- Carries a satellite receiver and compass, under 30 g, on top of a drone's thin mast.
- Datum: the receiver's flat underside, z = 0, on the mast's axis.
- Receiver: flat area 28 mm across, taped on. Two pegs 1.4 mm long point down from it, 2.1 mm thick at x = -10 and 2.8 mm at x = 10.
- Mast: carbon rod 3.96 mm in diameter, ending at z = -3.4.
- The compass must face one way only, square to the mast's hinge, and the joint must not turn while it is being made.
- Nothing magnetic in the part.
- Hard landings: five times its weight.
- Outdoors, dry; 300 a year.

The load is tiny, 1.5 N in a hard landing, so direction and material decide. Aluminium doesn't disturb the compass, and the round shape is turned and bored from bar in one chucking.

A disc 28 mm across and 1.4 mm thick gives the tape its full area. Holes of 2.5 and 3.2 mm take the two pegs; being unequal, they let the receiver on one way only. Below the disc a cone narrows from 13 to 7 mm round a 4 mm bore. The rod enters 6 mm, which gives 75 mm² for glue in a gap of 0.02 mm.

Glue needs time, so a slotted brass grub screw, M2 x 3, holds the angle meanwhile. A steel one would miss the need for nothing magnetic in the part: calibration could take out its pull, but the steel would still be there. Brass is soft, so the screw is tightened only lightly; once the glue has set, it has nothing left to hold. Its hole enters through the cone, where a drill would wander on the slope. I mill a 3 mm spot face there first. While the head is bonded, a jig holds its peg holes in line with the hinge pin.

The part in CadQuery (millimetres):

```python
"""Mast head. Bonded to the rod in a jig that holds its two holes in line with the hinge pin; the grub screw, of brass for the compass's sake, keeps it so while the glue sets.

Here z = 0 lies 92.4 below the receiver's underside, which is at HEAD_TOP."""

import cadquery as cq

MAST_TO = 89
HEAD_Z, HEAD_TOP, HEAD_D, HEAD_T, HEAD_CONE = 83, 92.4, 28, 1.4, (7, 13)
HEAD_GRUB_Z = HEAD_Z + 4
HEAD_SPOT_D, HEAD_SPOT_R = 3, 4.5  # spot face on the cone, where the grub screw's drill starts
HEAD_HOLES = [(-10, 0, 2.5), (10, 0, 3.2)]  # x, y, diameter: unequal, so that the compass goes on one way only

disc = HEAD_TOP - HEAD_T
head = (
    cq.Workplane("XZ")
    .polyline([(2.3, HEAD_Z), (HEAD_CONE[0] / 2, HEAD_Z), (HEAD_CONE[1] / 2, disc), (HEAD_D / 2, disc), (HEAD_D / 2, HEAD_TOP), (0, HEAD_TOP), (0, MAST_TO), (2, MAST_TO), (2, HEAD_Z + 0.3)])
    .close()
    .revolve(360, (0, 0, 0), (0, 1, 0))
)
for x, y, d in HEAD_HOLES:
    head = head.cut(cq.Workplane("XY", origin=(x, y, disc)).circle(d / 2).extrude(HEAD_T))

spot = (
    cq.Workplane("YZ", origin=(-HEAD_CONE[1] / 2, 0, HEAD_GRUB_Z))
    .circle(HEAD_SPOT_D / 2)
    .extrude(HEAD_CONE[1] / 2 - HEAD_SPOT_R)
)
grub = cq.Workplane("YZ", origin=(-HEAD_SPOT_R, 0, HEAD_GRUB_Z)).circle(1).extrude(HEAD_SPOT_R)

result = head.cut(spot).cut(grub)
```
